- One length of a feed screw that meters fertiliser out of a drone's hopper. Nine identical lengths stack on a shaft and fill 270 mm of it, forming one continuous flight.
- Shaft: hexagon, 10 mm across flats, which drives every length.
- At the drive end the stack bears on a flat shoulder 18 mm across.
- The housing's bore is 59 mm.
- Output wanted: 40 kg a minute a screw at no more than 600 rpm. Urea weighs about 0.75 kg/L; count on 80% fill.
- Torque: 1.5 N·m steady, 3 N·m when it jams.
- Damp, corrosive, abrasive granules. It must run without grease.
- 54,000 a year.

At 54,000 a year, injection moulding is the obvious route. Acetal slides well without grease and isn't attacked by damp urea.

Each length is 270 / 9 = 30 mm, and I make that half a turn, so the lead is 60 mm. A half turn never lies over itself when seen along the axis, so a two-part mould opens straight along it. The parting climbs with the flight and comes down behind the hub. A piece of a full turn or more would trap the steel.

The flight is 56 mm across, leaving 1.5 mm to the housing, and the hub is 18 mm, like the shoulder. That moves 124 cm³ a turn. At 80% fill it is 74 g, so 40 kg a minute takes about 540 rpm.

Measured along the axis, the flight is 3 mm thick at its rim and nearly 5 mm at the hub, where it bends most. The hexagon hole is 10.1 mm at mid-length and opens slightly toward both ends for draft. A half turn goes onto the hexagon in six positions, so the fitter has to line up each flight with the last.

CAD program (CadQuery, mm):

```python
"""Auger."""

import math
import cadquery as cq

BOTH = (-1, 1)


def polar(r, angle):
    return r * math.cos(math.radians(angle)), r * math.sin(math.radians(angle))


AUGER_D = 56
AUGER_CORE = 18
AUGER_LEAD = 60
FLIGHT_T = 3
AUGER_HEX = 10

r, height, tilt = AUGER_CORE / 2, AUGER_LEAD / 2, 55
c, s = polar(1, tilt)

# the hub is drafted both ways from a slanted parting that follows the flight
parting = cq.Plane(origin=(0, 0, height / 2), xDir=(c, 0, -s), normal=(s, 0, c))
segment = (
    cq.Workplane("XY")
    .ellipse(r - 0.3, r - 0.3)
    .copyWorkplane(cq.Workplane(parting))
    .ellipse(r / c, r)
    .copyWorkplane(cq.Workplane("XY", origin=(0, 0, height)))
    .ellipse(r - 0.3, r - 0.3)
    .loft(ruled=True)
)

x, y = polar(AUGER_D / 2 + 2, 180 * FLIGHT_T / AUGER_LEAD)
section = (
    cq.Sketch()
    .polygon([(r - 2, -2), (x, -y), (x, y), (r - 2, 2), (r - 2, -2)])
    .circle(AUGER_D / 2, mode="i")
    .clean()
)
flight = cq.Workplane("XY").placeSketch(section).twistExtrude(height, 180)
keep = (
    cq.Workplane("XY")
    .box(2 * AUGER_D, AUGER_D, 2 * AUGER_D, centered=(True, False, True))
    .translate((0, -FLIGHT_T / 2, 0))
)
segment = segment.union(flight.intersect(keep))  # its ends keep a land

flats = AUGER_HEX + 0.1
end_flats = flats + height * math.tan(math.radians(0.6))
corners = 1 / math.cos(math.radians(30))
for side in BOTH:
    socket = (
        cq.Workplane("XY", origin=(0, 0, height / 2))
        .polygon(6, flats * corners)
        .workplane(offset=side * height / 2)
        .polygon(6, end_flats * corners)
        .loft(ruled=True)
    )
    segment = segment.cut(socket)

result = segment
```
